To shed twelve pipette tips, a bar slides 4 mm down a row of cones at 9 mm pitch, pushed with up to 60 N; heights are from the cone ends, with the bar at the bottom of its travel. A seated tip's collar is 9 mm up its cone and must be caught inside 8.4 mm diameter, but at rest the bar must clear it by more than 1.2 mm, as the cones yield that far. The cones are 6.8 mm at the end, widen 0.07 mm per mm, and step out to 8.85 mm from height 13.6. Four 3 mm rods with M2 ends, 4.6 mm long, push on faces at height 15.9, at ±36 mm along and ±5.1 mm across, and the frame around, whose lower edge is at height 12.8, leaves 111 x 17 mm. The yearly need is 3,000, in ethanol vapour.

Pushed at four points and loaded at twelve, the bar is a trough in glass-filled PBT, 110.4 x 16.4 mm, with 1.1 mm walls 7.7 mm high. If all 60 N fell midway between the rods, the walls alone would see 1,080 N mm / 21.7 mm³ = 50 MPa, which the material carries.

Twelve 8 mm holes pass the cones and still catch the collars. Their sleeves end between heights 6.4 and 7.0. Raised by 4 mm, that leaves 1.4 to 2.0 mm above a seated collar.

The sleeves rise by 0.12 mm from each end toward the middle. The outer tips are met first and the rest follow in pairs, which lowers the peak force.

Four 4.2 mm bosses are tapped M2 for the rods. The 1.1 mm walls are closed all round: if a slot lay open below the frame with the bar down, its lower edge would pass within 0.5 mm of the frame's edge as the bar rises, and could nip a finger or a glove. The trough comes off its core in one direction, without a slide.

The part in CadQuery (millimetres):

```python
"""Ejector bar."""

import math
import cadquery as cq

DRAFT = 0.6
CHANNELS, PITCH = 12, 9
DRILL_POINT = math.tan(math.radians(31))
EJECT = 4
CHANNEL_X = [PITCH * (k - (CHANNELS - 1) / 2) for k in range(CHANNELS)]
HEAD_W = 114
HEAD_T = 20
HEAD_R = 4.5
HEAD_WALL = 1.6
HEAD_Z = 21.5
BAR_W, BAR_T, BAR_WALL, BAR_END, BAR_Z, BAR_HOLE = 110.4, 16.4, 1.1, 6.4, 8.2, 8
BAR_STEP = 0.12  # the sleeves rise toward the middle and strip the tips pair by pair
SLEEVE_ENDS = [BAR_END + BAR_STEP * min(k, CHANNELS - 1 - k) for k in range(CHANNELS)]
BAR_TOP = HEAD_Z - HEAD_WALL - EJECT
NOOK_Y = 5.1  # springs and rods stand in the nooks between the barrels
RODS = [(x * PITCH, y * NOOK_Y) for x in (-4, 4) for y in (-1, 1)]
ROD_THREAD = (2, 0.4, 4.6)


def turned(*profile):
    """The solid of revolution about z of a closed profile of (radius, z)."""
    return cq.Workplane("XZ").polyline(profile).close().revolve(360, (0, 0, 0), (0, 1, 0))


def pillar(x, y, d, z0, z1, draft=DRAFT):
    """A round post or core pin along z, d across at z0 and widening toward z1."""
    length = abs(z1 - z0)
    return cq.Solid.makeCone(
        d / 2,
        d / 2 + length * math.tan(math.radians(draft)),
        length,
        cq.Vector(x, y, z0),
        cq.Vector(0, 0, 1 if z1 > z0 else -1),
    )


def head_prism(inset, z0, z1, taper=DRAFT):
    """The head's outline, inset all round at z0 and narrowing toward z1."""
    outline = (
        cq.Sketch()
        .rect(HEAD_W - 2 * inset, HEAD_T - 2 * inset)
        .vertices()
        .fillet(HEAD_R - inset)
    )
    plane = cq.Plane((0, 0, z0), (1, 0, 0), (0, 0, 1 if z1 > z0 else -1))
    return cq.Workplane(plane).placeSketch(outline).extrude(abs(z1 - z0), taper=taper)


def tapped_hole(x, y, top, d, pitch, length):
    """Blind, for a threaded end of that length, with room under it for the tap and the drill's point."""
    core, foot, floor = (d - pitch) / 2, top - length - 0.6, top - length - 0.6 - 1.6 * pitch
    return turned(
        (0, top), (d / 2, top), (d / 2, foot), (core, foot), (core, floor), (0, floor - core * DRILL_POINT)
    ).translate((x, y, 0))


def bar_room():
    """The inside of the ejector bar."""
    return head_prism((HEAD_W - BAR_W) / 2 + BAR_WALL, BAR_TOP, BAR_Z + 1.2)


bar = (
    head_prism((HEAD_W - BAR_W) / 2, BAR_TOP, BAR_Z)
    .faces("<Z")
    .edges()
    .fillet(0.6)
    .cut(bar_room())
)
for x, y in RODS:
    bar = bar.union(pillar(x, y, 4.2, BAR_TOP, BAR_Z + 0.5))
for x, end in zip(CHANNEL_X, SLEEVE_ENDS):
    bar = bar.union(
        cq.Solid.makeCone(BAR_HOLE / 2 + 1, BAR_HOLE / 2 + 1.2, BAR_Z - end, cq.Vector(x, 0, end))
    )
for x in CHANNEL_X:
    bar = bar.cut(pillar(x, 0, BAR_HOLE, BAR_END, BAR_Z + 1.2))
for x, y in RODS:
    bar = bar.cut(tapped_hole(x, y, BAR_TOP, *ROD_THREAD))

result = bar
```
